On a hand splint, a 3 mm elastic cord draws the little finger open and another the thumb; one design of arm must guide and hold either cord. An M4 screw with a 7.6 mm head, or for the thumb a 15 mm knob with an M4 stud and a collar 7.6 mm across and 9.5 mm long, clamps it on a round seat 10.8 to 12 mm across. From the screw, the cord's turning point must be adjustable from 12 to 27 mm ahead for the little finger, and from 36 to 47 mm for the thumb. The cord comes up from below, turns back along the arm and is pinched at the rear by a toothed cam 6 mm wide. The cam turns on a 3 mm rivet, 7.5 mm above the surface that the cord lies on. The cord pulls down on the front end with up to 6 N. That makes 4,000 arms a year, worn against sweat and knocks.

Two ranges of adjustment suggest one slot, but a slot over the whole length would leave two long thin sides. I split it into windows of 17 and 21 mm with a 3 mm web between. With the eye 62 mm ahead of the rivet, they place it 11 to 28 mm or 35 to 48 mm ahead of the screw.

The screw's head runs in a trough 8 mm wide, on a ledge 3.5 mm thick, so the cord passes above it, or beside the knob's collar. That leaves side walls of 2 mm. At the longest setting the load is 6 × 48 = 288 N mm; two walls 9 mm high take it at 288/54 = 5.3 MPa. Glass-filled nylon keeps the arm stiff and the clamp tight.

The eye has a 7 mm bore, flared both ways, and its rims are rounded to 1.5 mm. Left as a corner, the upper one would bend the cord by about 50° and chafe it. At the rear, cheeks 6.4 mm apart hold the cam with 0.2 mm on each side. The floor under it is cored to 3 mm. This pocket ends 1 mm ahead of the heel's chamfer; if it ran right up to it, the wall between them would thin to a feather edge. The arm is moulded flat, with two side pins for the rivet's holes.

The model, in CadQuery:

```python
"""Short arm. Its sizes run from under the cam's rivet, at the arm's underside; the front is toward -x, and z is up."""

import math
import cadquery as cq

DRAFT, LEAD_IN = 1, 0.3
M4_CLEAR = 4.3
SHORT_ARM = (62, ((12, 29), (32, 53)))
ARM_WIDTH, ARM_HIGH, ARM_TIP_HIGH, ARM_TAIL, ARM_HEEL, ARM_THROAT, ARM_EDGE = 12, 9.5, 7, 7, 3, (-10.5, 4), 0.6
EYE_D, EYE_BORE, EYE_FLARE, EYE_ROUND = 14.5, 7, 1.8, 1.5
HEAD_SLOT = 8
LEDGE = 3.5
ANVIL, POCKET_X, POCKET_LENGTH = 3, -2.5, 11  # the pocket ends 1 mm ahead of the heel's chamfer
CLIP_Z, CLIP_R, CLIP_GAP, CLIP_HOLE = 17, 5.5, 6.4, 3.1


def polar(radius, degrees, centre=(0, 0)):
    return centre[0] + radius * math.cos(math.radians(degrees)), centre[1] + radius * math.sin(math.radians(degrees))


def belt(wheels):
    """The straight runs of a line laid round the wheels: start, end and heading of each."""
    runs = []
    for (x0, y0, r0), (x1, y1, r1) in zip(wheels, [*wheels[1:], wheels[0]]):
        heading = math.degrees(math.atan2(y1 - y0, x1 - x0) - math.asin((r1 - r0) / math.hypot(x1 - x0, y1 - y0)))
        runs.append((polar(r0, heading - 90, (x0, y0)), polar(r1, heading - 90, (x1, y1)), heading))
    return runs


def wrap(radius, heading_in, heading_out):
    """Degrees that the line turns on a wheel."""
    return (heading_out - heading_in) % 360 if radius > 0 else -((heading_in - heading_out) % 360)


def outline(wheels):
    """The closed line round the wheels, in the XZ plane; the first wheel is a plain corner."""
    runs = belt(wheels)
    line = cq.Workplane("XZ").moveTo(*runs[0][0])
    for k, (start, end, heading) in enumerate(runs):
        x, y, r = wheels[k]
        if r:
            before = runs[k - 1][2]
            line = line.threePointArc(polar(r, before - 90 + wrap(r, before, heading) / 2, (x, y)), start)
        line = line.lineTo(*end)
    return line.close()


def bore(d, near, far, z):
    """A hole along y, with a lead-in at each end."""
    return (
        cq.Workplane("XY", origin=(0, 0, z))
        .polyline([(0, near), (d / 2 + LEAD_IN, near), (d / 2, near + LEAD_IN),
                   (d / 2, far - LEAD_IN), (d / 2 + LEAD_IN, far), (0, far)])
        .close()
        .revolve(360, (0, 0, 0), (0, 1, 0))
    )


def arm_pocket():
    """Cores out the arm under the cam's anvil."""
    return (
        cq.Workplane("XY", origin=(POCKET_X, 0, 0))
        .placeSketch(cq.Sketch().rect(POCKET_LENGTH, CLIP_GAP).vertices().fillet(1))
        .extrude(ARM_HIGH - ANVIL, taper=DRAFT)
    )


def slot(near, far, width, z, height, taper):
    """A slot along the arm, from near to far ahead of the rivet."""
    return (
        cq.Workplane("XY", origin=(-(near + far) / 2, 0, z))
        .slot2D(far - near, width)
        .extrude(height, taper=taper)
    )


reach, windows = SHORT_ARM
tip, (throat_x, throat_r) = -reach - EYE_D / 2, ARM_THROAT
top = CLIP_Z + CLIP_R + 1

plan = (
    cq.Sketch()
    .push([((ARM_TAIL - reach) / 2, 0)])
    .rect(ARM_TAIL + reach, ARM_WIDTH)
    .reset()
    .vertices()
    .fillet(1)
    .reset()
    .push([(-reach, 0)])
    .circle(EYE_D / 2)
    .reset()
    .clean()
)
side = outline([(tip - 1, -1, 0), (ARM_TAIL - ARM_HEEL - 1, -1, 0), (ARM_TAIL + 1, ARM_HEEL + 1, 0), (0, CLIP_Z, CLIP_R),
                (throat_x, ARM_HIGH + throat_r, -throat_r), (tip - 1, ARM_TIP_HIGH, 0)]).extrude(60, both=True)
bar = cq.Workplane("XY").placeSketch(plan).extrude(top, taper=DRAFT / 2).intersect(side)
bar = (
    bar.faces()
    .filter(lambda f: f.normalAt().z > 0.2)
    .edges()
    .filter(lambda e: abs(e.Center().y) > 2 or e.Center().x < -reach)
    .fillet(ARM_EDGE)
)

# Gap between the cheeks; its floor is the cam's anvil
gap = (
    cq.Workplane(cq.Plane(origin=(0, 0, top), xDir=(1, 0, 0), normal=(0, 0, -1)))
    .rect(30, CLIP_GAP + 0.25)
    .extrude(top - ARM_HIGH, taper=DRAFT / 2)
)
bar = bar.cut(gap).cut(arm_pocket())

# Trough for the screw's head, and the windows in its floor
first, last = windows[0][0] - 2, windows[-1][1] + 2
bar = bar.cut(slot(first, last, HEAD_SLOT, LEDGE, ARM_HIGH, -DRAFT / 2))
for near, far in windows:
    bar = bar.cut(slot(near, far, M4_CLEAR + 0.1, 0, LEDGE, DRAFT))

# Eye, flared to both sides for the cord
eye = (
    cq.Workplane("XZ", origin=(-reach, 0, 0))
    .moveTo(EYE_BORE / 2 + EYE_FLARE, -1)
    .threePointArc((EYE_BORE / 2, ARM_TIP_HIGH / 2), (EYE_BORE / 2 + EYE_FLARE, ARM_TIP_HIGH + 1))
    .lineTo(0, ARM_TIP_HIGH + 1)
    .lineTo(0, -1)
    .close()
    .revolve(360, (0, 0, 0), (0, 1, 0))
)
bar = bar.cut(eye)


def is_rim(edge):
    middle = edge.positionAt(0.5)
    return (math.hypot(middle.x + reach, middle.y) < EYE_BORE / 2 + EYE_FLARE
            and abs(middle.z - ARM_TIP_HIGH / 2) > 3)


# Round both rims of the eye, where the cord bends
bar = bar.edges().filter(is_rim).fillet(EYE_ROUND)

result = bar.cut(bore(CLIP_HOLE, -ARM_WIDTH / 2, ARM_WIDTH / 2, CLIP_Z))
```
